- Covers a helium port in shipping and storage: keeps dirt off its seal, and holds the gas if the valve behind should leak.
- Datum: the port's flat front face.
- Port: 1-20 UNEF outside thread, 12.5 mm long, back from the datum.
- A flat rubber ring, 22.2 mm outside and 16.2 mm inside, stands 0.3 mm proud of the datum and must be pressed level with it.
- The valve's nose lies 0.5 mm behind the datum and may not be touched.
- Worst case: 17 bar over 22 mm, which is 650 N.
- Taken off and put on by hand, without tools.
- It may stand 3 mm beyond the port.
- 6,000 a year, kept in room air.

The cap has to press a rubber ring evenly, so its floor is flat and lands on the port's front face. The ring is then level with the face, and the valve's nose stays clear by 0.5 mm.

It is turned from 11SMnPb30 and zinc plated against rust. The bore is 12 mm deep: 10 mm of thread, nearly eight turns, and a 2 mm relief where the threading tool runs out. The floor is 2 mm thick. The wall holds it only from the relief outward, at 12.85 mm radius. If the valve leaks, 17 bar bends it to about 87 MPa at most (1.24 × 1.7 × 12.85² / 2²), which this steel bears easily.

The outside is 28.6 mm across, with a diamond knurl 0.3 mm deep for the fingers. The knurl is cut while the bar is still solid, because the finished wall is only about 1.2 mm at its thinnest.

The model, in CadQuery:

```python
"""Dust cap. The origin is the middle of the mouth."""

import math

import cadquery as cq

BODY_D = 25.4  # 1-20 UNEF
CHAMFER = 0.8
EDGE = 0.3
RELIEF_W = 2
RELIEF_DEPTH = 0.15  # beyond the thread's root
DUST_D = 28.6
DUST_L = 14
DUST_DEPTH = 12
KNURL_TEETH = 44
KNURL_ROWS = 7
KNURL_W = 1.9
KNURL_L = 2.9
KNURL_DEPTH = 0.3
KNURL_FLANK = 65

step = (DUST_L - 2 * CHAMFER) / (KNURL_ROWS + 1)

# The flanks lean in, so the diamond is smaller at its bottom
inradius = KNURL_W * KNURL_L / 2 / math.hypot(KNURL_W, KNURL_L)
shrink = 1 - KNURL_DEPTH * math.tan(math.radians(KNURL_FLANK)) / inradius
corners = [(KNURL_W / 2, 0), (0, KNURL_L / 2), (-KNURL_W / 2, 0), (0, -KNURL_L / 2)]
diamond = (
    cq.Workplane("YZ", origin=(DUST_D / 2 + 0.02, 0, 0))  # just outside the cap
    .polyline(corners)
    .close()
    .workplane(offset=-KNURL_DEPTH)
    .polyline([(x * shrink, y * shrink) for x, y in corners])
    .close()
    .loft(ruled=True)
    .val()
)
knurl = cq.Compound.makeCompound(
    [
        diamond.moved(cq.Location((0, 0, CHAMFER + n * step), (0, 0, 1), (n + 2 * i) * 180 / KNURL_TEETH))
        for n in range(1, KNURL_ROWS + 1)
        for i in range(KNURL_TEETH)
    ]
)

bore = cq.Workplane("XY").circle(BODY_D / 2).extrude(DUST_DEPTH)
relief = (  # thread relief
    cq.Workplane("XY", origin=(0, 0, DUST_DEPTH))
    .circle(BODY_D / 2 + RELIEF_DEPTH)
    .extrude(-RELIEF_W)
)

cap = (
    cq.Workplane("XY")
    .circle(DUST_D / 2)
    .extrude(DUST_L)
    .faces(">Z")
    .edges()
    .chamfer(CHAMFER)
    .faces("<Z")
    .edges()
    .chamfer(EDGE)
    .cut(bore)
    .cut(relief)
    .cut(cq.Workplane(obj=knurl))
)

result = cap
```
